- Job: axle for the turning wooden knob on a coffee mill's crank, and what keeps the knob on.
- Datum: the crank's front face; z outward.
- Crank: a 6 mm reamed seat, 5 mm deep, then an M5 thread from z −5 to −13, where the crank ends.
- Knob: 23 mm long, bore 6.5 mm, with a recess in its outer end 11 mm wide and 3.5 deep. It needs about 0.6 mm of end float.
- It is fitted from the front through the knob, with a screwdriver.
- Load: 100 N across the pin, at worst at the knob's outer end. The knob's drag tends to unscrew it.
- In view, in a damp kitchen. 3,000 a year.

Bending at the crank's face is the worst of it, so a plain axle stands there and no thread. The axle is 5.97 mm and sits 5 mm deep in the reamed seat. 100 N at 23.3 mm gives 2,330 N mm, or 112 MPa. The M5 stud behind it, 8 mm long with a 3.8 mm relief, only has to pull the pin home. Locking compound on thread and seat resists the knob's drag.

The axle's length of 25.1 mm is a sum: 5 in the seat, 19.5 of knob under the head, and 0.6 of float. Its shoulder stops on the floor of the seat, so tightening never pinches the knob.

The domed head is 9 mm across, 1.25 mm larger all round than the knob's bore, and 3.2 high. In the 3.5 mm recess its crown is level with the knob's end at mid-float, and stands 0.3 mm proud when the knob is pushed against the crank. It has a slot 1.2 mm wide. Free-cutting steel suits the turning, and nickel plate keeps off rust.

CAD program (CadQuery, mm):

```python
"""Knob pin. The plain axle stands in a reamed seat in the crank, which keeps the bending off the thread; its shoulder leaves the knob free.
z = 0 is that shoulder, on the floor of the seat, 5 mm behind the crank's front face; z points outward."""

import math

import cadquery as cq

HEAD_D = 9
SLOT_W = 1.2
KNOB_L = 23
KNOB_RECESS = 3.5
KNOB_FLOAT = 0.3
AXLE_D, AXLE_PLAY, AXLE_IN_EYE, HEAD_RIM, HEAD_H, SLOT_DEPTH = 6, 0.03, 5, 1.8, 3.2, 1.6
STUD_D, STUD_PITCH, STUD_L, STUD_RELIEF_D = 5, 0.8, 8, 3.8
AXLE_L = AXLE_IN_EYE + KNOB_L - KNOB_RECESS + 2 * KNOB_FLOAT
STUD_RELIEF_L, AXLE_R = 2 * STUD_PITCH, (AXLE_D - AXLE_PLAY) / 2
PIN_OUTLINE = [(STUD_D / 2 - 0.6, -STUD_L), (STUD_D / 2, 0.6 - STUD_L), (STUD_D / 2, -STUD_RELIEF_L), (STUD_RELIEF_D / 2, -STUD_RELIEF_L),
               (STUD_RELIEF_D / 2, 0), (AXLE_R, 0), (AXLE_R, AXLE_L), (HEAD_D / 2, AXLE_L), (HEAD_D / 2, AXLE_L + HEAD_RIM)]

top = AXLE_L + HEAD_H

# The crown of the head is a sphere centred on the pin's axis
crown_h = HEAD_H - HEAD_RIM
crown_r = ((HEAD_D / 2) ** 2 + crown_h ** 2) / (2 * crown_h)
half_angle = math.asin(HEAD_D / 2 / crown_r) / 2
crown_mid = (crown_r * math.sin(half_angle), top - crown_r * (1 - math.cos(half_angle)))

pin = (
    cq.Workplane("XZ")
    .polyline([(0, top), (0, -STUD_L), *PIN_OUTLINE])
    .threePointArc(crown_mid, (0, top))
    .close()
    .revolve(360, (0, 0, 0), (0, 1, 0))
)
slot = cq.Workplane("XY", origin=(0, 0, top)).box(2 * HEAD_D, SLOT_W, 2 * SLOT_DEPTH)

result = pin.cut(slot)
```
